Design the body-side half of a folding joint in a drone's arm. Datum: the butt face where the halves meet, on the arm's axis; x outward, z up.

- Inner arm: 35 mm round, ending at x = −28.
- Other half: a 42 mm knuckle with an 11 mm thick lug, turning on a vertical pin at y = 14.5. Washers 10 mm across lie on the lug: 2 mm below, a 1.6 mm spring stack above.
- Pin: 5 mm shank threaded M5 at its foot, 6 mm head whose top is at z = 11.5.
- Lock sleeve: M45 × 2 from x = −19 to −11, a 42.1 mm bore beyond, and a 45.6 mm mouth ending at x = −23. A 42 × 2 O-ring seals under the mouth.
- Travel 0 to 110°, with a stop at each end.
- A cable plug must pass an 18.5 mm bore.
- Load when locked: 159 N upward at x = 435.
- Spray mist and dust. 2,400 a year.

Socket, thread and knuckle share one axis, so the fork is turned from 7075-T6 bar and the knuckle is then milled.

The socket is 39 mm outside and 35.3 mm inside, and takes 26 mm of the arm. It is bonded, with two countersunk rivets behind the bond. They sit at the sides, near the neutral axis. At the socket's inner end the load gives 159 × 463 = 74 N m on 1,915 mm³, or 38 MPa.

The O-ring groove is 3.2 mm wide and also gives the thread its run-out.

The ears stand 15 mm apart: lug, friction washer and spring stack, with 0.4 mm left for the pin's head to press. The upper ear is reamed to 6 mm and the lower is tapped M5, in one set-up. A spot face starts the drill square.

The butt face stops the open arm. Beyond the pin it falls away at 55°, so two such bevels meet at 110°. The cable bore is flared away from the lug, where the cable bends.

CAD program (CadQuery, mm):

```python
"""Hinge fork."""

from math import cos, radians, sin, tan
import cadquery as cq

HINGE_R = 380
SEAT_PLAY = 0.3
LEAD_IN = 0.5
ROOT_TO = 352
TUBE_D = 35
FOLD = 110  # each motor then lies two fingers from the next arm's hinge
PIVOT_Y = 14.5
PIN_D = 5
PIN_HEAD_D = 6
PIN_TOP = 11.5
LUG_R = 5
LUG_ROOT = 3
LUG_RELIEF = 7.5
FORK_GAP = 15
PIN_SPOT_D = 8
KNUCKLE_D, CABLE_BORE, CABLE_FLARE, HOLLOW_D = 42, 18.5, 1, 30  # an XT60 plug passes the bore
SOCKET_D = 39
FORK_L = 54
SLEEVE_THREAD = 45
THREAD_FROM = -19
THREAD_TO = -11
GROOVE_W, LAND_W = 3.2, 2.8  # O-ring groove, which is also the thread's relief
SLEEVE_D = 50
RIVET_XS = (-38, 46)
RIVET_HOLE = 3.3
RIVET_SINK = 7
DRILL_POINT = 118


def knuckle_waste(way):
    """What is milled off a knuckle, seen along the pin: butt face, lug and the bevel that stops the fold. way: to the other half."""
    reach = SLEEVE_D / 2 + 5
    bevel = radians(FOLD / 2)
    back = (reach - PIVOT_Y) * tan(bevel)
    return (
        cq.Workplane("XY")
        .moveTo(0, -reach)
        .lineTo(way * 12, -reach)
        .lineTo(way * 12, reach)
        .lineTo(-way * back, reach)
        .lineTo(-way * LUG_R * sin(bevel), PIVOT_Y + LUG_R * cos(bevel))
        .threePointArc((way * LUG_R, PIVOT_Y), (0, PIVOT_Y - LUG_R))
        .close()
        .extrude(SLEEVE_D / 2, both=True)
        .edges("|Z")
        .filter(lambda e: way * e.Center().x < 0.01 and abs(e.Center().y - PIVOT_Y) < LUG_R + 0.01)
        .fillet(LUG_ROOT)
    )


SEAT_R = (TUBE_D + SEAT_PLAY) / 2
GROOVE_X = THREAD_FROM - GROOVE_W
FORK_OUTSIDE = [(LUG_R, KNUCKLE_D / 2), (THREAD_TO, KNUCKLE_D / 2), (THREAD_TO - 1.5, SLEEVE_THREAD / 2), (GROOVE_X - LAND_W, SLEEVE_THREAD / 2),
                (GROOVE_X - LAND_W, SOCKET_D / 2), (LEAD_IN - FORK_L, SOCKET_D / 2), (-FORK_L, SOCKET_D / 2 - LEAD_IN)]
FORK_INSIDE = [(-FORK_L, SEAT_R + LEAD_IN), (LEAD_IN - FORK_L, SEAT_R), (ROOT_TO - HINGE_R, SEAT_R), (ROOT_TO - HINGE_R, HOLLOW_D / 2),
               (-14, HOLLOW_D / 2), (-8, CABLE_BORE / 2), (LUG_R, CABLE_BORE / 2)]
FLARE_SHIFT = 3  # the bore's mouth is flared off centre, away from the lug, whose round the cable bends over
FLARE_DEPTH = CABLE_FLARE + FLARE_SHIFT + LEAD_IN
FORK_SLOT_FROM = 4


def rivet_seats(x, outside=SOCKET_D):
    """On both sides of a socket, z outward."""
    return [cq.Workplane(side, origin=(x, 0, 0)).workplane(offset=outside / 2) for side in ("XZ", "ZX")]


def cable_flare(way):
    """A countersink in a butt face. way: to the other half."""
    r = CABLE_BORE / 2 + CABLE_FLARE
    cone = cq.Solid.makeCone(r, r - FLARE_DEPTH, FLARE_DEPTH, cq.Vector(0, -FLARE_SHIFT, 0), cq.Vector(-way, 0, 0))
    return cq.Workplane(obj=cone)


groove = (
    cq.Workplane("XY")
    .polyline([(GROOVE_X, KNUCKLE_D / 2), (THREAD_FROM, KNUCKLE_D / 2), (THREAD_FROM, SLEEVE_D / 2), (GROOVE_X, SLEEVE_D / 2)])
    .close()
    .revolve(360, (0, 0, 0), (1, 0, 0))
)
slot = (
    cq.Workplane("XY")
    .box(2 * LUG_RELIEF, SLEEVE_D / 2, FORK_GAP, centered=(True, False, True))
    .edges("|X")
    .fillet(LUG_ROOT)
    .translate((0, FORK_SLOT_FROM, 0))
)
pivot = cq.Workplane("XY", origin=(0, PIVOT_Y, 0))

fork = (
    cq.Workplane("XY")
    .polyline(FORK_OUTSIDE + FORK_INSIDE)
    .close()
    .revolve(360, (0, 0, 0), (1, 0, 0))
    .cut(groove)
    .cut(knuckle_waste(1))
    .cut(slot)
    .cut(cable_flare(1))
    .cut(pivot.circle(PIN_HEAD_D / 2).extrude(KNUCKLE_D / 2))
    .cut(pivot.circle(PIN_D / 2).extrude(-KNUCKLE_D / 2))
    # a spot face starts drill and pin square
    .cut(pivot.workplane(offset=PIN_TOP).circle(PIN_SPOT_D / 2).extrude(KNUCKLE_D / 2))
)
for seat in rivet_seats(RIVET_XS[0]):
    fork = fork.copyWorkplane(seat).cskHole(RIVET_HOLE, RIVET_SINK, DRILL_POINT, depth=SOCKET_D / 4)

result = fork
```
